- Purpose: hold a bronze worm wheel in place along a drive axle.
- Distances along the axle start at the shoulder on the wheel's other side. The inner ring of a 6301 bearing begins at 56.5 mm. The wheel measures 15 mm between its bearing faces and needs 0.5 mm of end float.
- The axle is 12.46 mm across here. The wheel's bore is 12.5 mm with a 0.4 mm chamfer.
- The bearing's inner ring is 19.5 mm outside; its standing outer ring must not be touched.
- End thrust: up to 50 N, while wheel and axle turn together. With the clutch out, the axle turns in a standing wheel without thrust.
- It runs in gear grease inside a closed case.
- One per machine, 3,000 a year.

The length follows from the stack: 56.5 − 15 − 0.5 = 41 mm. This one dimension sets the wheel's float, so the tube is parted from bar and then faced to length.

The 12.6 mm bore slides over the 12.46 mm axle. The outside is 16.5 mm, well inside the 19.5 mm inner ring, so it can't rub on the outer one.

After the chamfers, a ring from 13.3 to 15.7 mm bears on the wheel, or about 55 mm². At 50 N that is 0.9 MPa, and there is no sliding under that load. Plain free-cutting steel therefore needs no hardening, and the grease makes plating unnecessary.

CAD program (CadQuery, mm):

```python
"""Axle spacer. z runs along the axle toward the 6301; the shoulder on the wheel's other side is at z = -8.5."""

import cadquery as cq

LEAD_IN = 0.4
UPRIGHT_X = 2
SECOND_FACE = 10
AXLE_JOURNAL = 12.5
AXLE_BEARING_X = 52
FIXED_BEARING, FREE_BEARING = (28, 8), (37, 12)  # a 6001 locates the axle on the left; a 6301 floats on the right, in a bore that lets the worm wheel through

AXLE_CLIP_X = AXLE_BEARING_X + FIXED_BEARING[1]
FREE_BEARING_X = AXLE_CLIP_X - FREE_BEARING[1]
AXLE_SPACER_START = UPRIGHT_X + SECOND_FACE / 2
AXLE_SPACER_BORE = AXLE_JOURNAL + 0.1

spacer = (
    cq.Workplane("XY", origin=(0, 0, AXLE_SPACER_START))
    .circle(16.5 / 2)
    .extrude(FREE_BEARING_X - AXLE_SPACER_START)
    .edges("%CIRCLE")
    .chamfer(LEAD_IN)
    .faces(">Z")
    .workplane()
    .hole(AXLE_SPACER_BORE)
)

result = spacer
```
